The last three planets of a small gearbox push this part round, and it turns the wheel's shaft. Put the datum on its face towards the gears, z outward. The planets have 1.3 mm bores and 1.5 mm faces, sit at 3.0 mm radius, 120 degrees apart, and begin 0.1 mm below the datum. A 2.98 mm steel shaft starts at z = 0 and runs outward, its inner end knurled. A bronze bush, 5 mm outside and 3 mm inside, has its end face at z = 1.4 and must stop the shaft from moving outward. The room around is 8.3 mm across and 1.2 mm deep, then narrows from 5.24 mm across to 5.04 mm at the bush. Torque reaches 35 N mm, speed 520 rpm, in grease. We need 20,000 a year.

To join plastic and steel in so short a length, acetal is moulded straight over the shaft's knurl. The grip is 1.3 mm long, so 35 N mm makes a shear of only 35 / 1.49 / 12.2 = 1.9 MPa at the shaft's surface.

The disc is 7.8 mm across and 1 mm thick, clear of the room around it by 0.25 mm at the rim and 0.2 mm at its face. A 4.6 mm hub rises 0.3 mm above the disc and meets the bush after 0.1 mm. It makes the outward stop, so the disc's outer face never rubs.

Three 1.2 mm pins, 1.5 mm long, carry the planets. Each bears 3.9 N at a lever of about 0.85 mm, or roughly 20 MPa in bending. Their tips are chamfered. A flat 0.4 mm deep on the disc's rim takes the gate, and keeps its scar inside the running circle.

The part in OpenSCAD (millimetres):

```openscad
// Output carrier.

$fn = 96;

MODULE = 0.2;
SUN_TEETH = 12;
PLANET_TEETH = 18;
PLANETS = 3;
ORBIT_R = MODULE * (SUN_TEETH + PLANET_TEETH) / 2;
FACE_W = 1.5;
END_PLAY = 0.1;
PIN_D = 1.2;
PIN_LEAD = 0.15;
CARRIER_D = 7.8;
FIRST_CARRIER_T = 0.8;
OUTPUT_CARRIER_T = 1;
CARRIER_HUB_D = 4.6;
GATE_FLAT = 0.4;  // sinks the gate's scar in the output carrier's rim
WASHER_T = 0.3;
FLANGE_T = 3;
BUSH_Z = 8.9;
SHAFT_D = 2.98;
RING_Z = FLANGE_T + WASHER_T;
FIRST_STAGE_Z = RING_Z + END_PLAY;
FIRST_CARRIER_Z = FIRST_STAGE_Z + FACE_W + END_PLAY;
SECOND_STAGE_Z = FIRST_CARRIER_Z + FIRST_CARRIER_T + END_PLAY;
OUTPUT_CARRIER_Z = SECOND_STAGE_Z + FACE_W + END_PLAY;
CARRIER_HUB_L = BUSH_Z - END_PLAY - OUTPUT_CARRIER_Z;
eps = 0.01;

// A planet's pin under z = 0, with a lead chamfer at its tip.
module pin() {
    rotate_extrude()
        polygon([
            [0, -FACE_W],
            [PIN_D / 2 - PIN_LEAD, -FACE_W],
            [PIN_D / 2, -FACE_W + PIN_LEAD],
            [PIN_D / 2, eps],
            [0, eps]
        ]);
}

// A disc on z = 0 with the planets' pins under it.
module carrier_plate(thickness) {
    cylinder(d = CARRIER_D, h = thickness);
    for (i = [0 : PLANETS - 1])
        rotate([0, 0, i * 360 / PLANETS])
            translate([ORBIT_R, 0, 0])
                pin();
}

difference() {
    union() {
        difference() {
            carrier_plate(OUTPUT_CARRIER_T);
            translate([-CARRIER_D / 2 - GATE_FLAT, -CARRIER_D / 2, -eps])
                cube([2 * GATE_FLAT, CARRIER_D, OUTPUT_CARRIER_T + 2 * eps]);
        }
        cylinder(d = CARRIER_HUB_D, h = CARRIER_HUB_L);
    }
    translate([0, 0, -eps])
        cylinder(d = SHAFT_D, h = CARRIER_HUB_L + 2 * eps);
}
```
